- Braces the track beam of a tracked mower against the frame wall; one of three braces on each side.
- Datum: the corner where the wall's outer face meets the top of its shelf.
- The shelf runs 47 mm outward to the beam's face; the corner has a 10 mm inside radius.
- The beam's top is 16 mm above the shelf. Its edge is rounded to a radius of 8 mm, so the face toward the wall is flat only up to 8 mm above the shelf.
- A rubber belt's underside passes 126 mm above the shelf, from 10 mm outside the wall outward.
- The wall is 5 mm thick and may be slotted.
- At a 3 g bump this brace's share is 785 N upward, at the track's centre line 85 mm from the wall.
- Stones and mud get in. 800 a year.

A flat plate standing across the shelf is stiff in just the direction in which the track lifts. It is laser-cut from 4 mm S235.

At the wall the moment is 785 × 0.085 = 67 N m, and 83 mm of welded height sees 15 MPa. At the beam the lever is down to 38 mm, so the plate can taper. Its toe is 8 mm high, and the shelf, which is welded to the beam as well, shares the load there. It ends where the beam's rounded edge begins: a toe level with the beam's top would be 16 mm high, and only its lowest 8 mm would meet a flat face to weld to. The shelf allows so low a toe: 60 mm of its length, 5 mm thick, would carry the 30 N m there alone at 119 MPa.

The free edge between the two is hollowed to a radius of 110 mm, which takes metal from where little is needed. At the top the plate is only 8 mm wide and stays inboard of the belt.

The inner corner is cut off by 10 mm, so the plate clears the fold and seats on both faces. A 20 mm tab through the wall sets its place for welding.

The model, in CadQuery:

```python
"""Gusset."""

import cadquery as cq

PLATE = 4
WALL = 5
TAB_L = 20
TRACK_X = 390
BEAM_W = 76
BEAM_TOP = 146
FRAME_X = 305
SHELF_Z = 125
SHELF_W, SHELF_R = TRACK_X - BEAM_W / 2 - FRAME_X, 2 * WALL
GUSSET_H = 93
GUSSET_R = 110
RIB_TAB_Z = 180
high = GUSSET_H
top = 8
hollow = GUSSET_R

toe, head = (SHELF_W, BEAM_TOP - 2 * PLATE - SHELF_Z - WALL), (top, high)  # the toe ends below the beam's rounded edge
tab = (
    cq.Workplane("XZ")
    .center(0, RIB_TAB_Z - SHELF_Z - WALL)
    .rect(2 * WALL, TAB_L)
    .extrude(PLATE / 2, both=True)
)
gusset = (
    cq.Workplane("XZ")
    .moveTo(*head)
    .lineTo(0, high)
    .lineTo(0, SHELF_R)
    .lineTo(SHELF_R, 0)
    .lineTo(SHELF_W, 0)
    .lineTo(*toe)
    .radiusArc(head, hollow)
    .close()
    .extrude(PLATE / 2, both=True)
    .union(tab)
)

result = gusset
```
